Four of these uprights hold the top frame of a wheeled robot over its base; 80 are needed a year. Measured from its foot, the post stands on the flat top of a steel tube and carries the flat underside of a 50 mm square steel rail at 696 mm. An electrical cabinet hangs on one side by two M8 screws on the centre line, at 117 and 617 mm, and leaves 18 mm free there. At the front of the robot, a panel lies against the opposite side; its two M6 studs, 60 mm long, sit on the centre line at 60 and 665 mm. The worst load is about 800 N downward, a quarter of it from the cabinet. Nobody can reach inside once the frame is joined. It works indoors.

Strength asks for little: 800 N on about 600 mm² of steel, at the largest holes, is 1.3 MPa. I take 50 × 50 × 4 square tube, as wide as the rail, so that the sides line up for welding. It is sawn to 696 mm and drilled in a jig.

The cabinet's screws need threads that can be set from outside. Two 11 mm holes in that wall take M8 blind rivet nuts, and the 4 mm wall suits their grip. The panel's studs go right through the post in 6.6 mm holes. They stand out 10 mm on the cabinet's side, where a nut fits within the 18 mm gap. All four posts get all these holes, so there is only one kind to make. Two 14 mm and two 7 mm holes also run crosswise, 7 mm off the centre line.

The model, in FreeCAD:

```python
"""Frame post. The cabinets hang on its +y wall."""

import FreeCAD as App
import Part
from FreeCAD import Vector

CLEARANCE = {2.5: 2.9, 3: 3.4, 4: 4.5, 5: 5.5, 6: 6.6, 8: 9, 10: 11, 16: 17.5}
RIVET_HOLE = 11
DECK_TOP = 946
DECK_THICK = 35
TUBE_WALL, TUBE_CORNER = 4, 6
RUNNER_Z = 165
POST = 50
RAIL_TOP = DECK_TOP - DECK_THICK
POST_HOLES = ((14, 690), (14, 190), (7, 802), (7, 275))
PANEL_STUDS = (225, 830)
SIDE_CABINET_AT = (172, 371, 532)
CABINET_BOLTS = (-250, 250)


def rounded(width, height, length, r):
    """A bar along z, centred on the axis, with its long edges rounded."""
    bar = Part.makeBox(width, height, length, Vector(-width / 2, -height / 2, 0))
    long_edges = [e for e in bar.Edges if abs(e.CenterOfMass.z - length / 2) < 1e-6]
    return bar.makeFillet(r, long_edges)


def holes(points, d, depth, direction):
    return [Part.makeCylinder(d / 2, depth, p, direction) for p in points]


def box_tube(width, height, length, wall=TUBE_WALL):
    outer = rounded(width, height, length, TUBE_CORNER)
    inner = rounded(width - 2 * wall, height - 2 * wall, length, TUBE_CORNER - wall)
    return outer.cut(inner)


POST_LENGTH = RAIL_TOP - POST - RUNNER_Z


def post_bolts():
    return [Vector(0, POST / 2, SIDE_CABINET_AT[2] + v - RUNNER_Z) for v in CABINET_BOLTS]


post = box_tube(POST, POST, POST_LENGTH)
cutters = []
for d, z in POST_HOLES:
    cutters += holes([Vector(POST / 2, 7, z - RUNNER_Z)], d, POST, Vector(-1, 0, 0))
cutters += holes(post_bolts(), RIVET_HOLE, TUBE_WALL, Vector(0, -1, 0))
studs = [Vector(0, POST / 2, z - RUNNER_Z) for z in PANEL_STUDS]
cutters += holes(studs, CLEARANCE[6], POST, Vector(0, -1, 0))
post = post.cut(cutters)

result = post
Part.show(result)
```
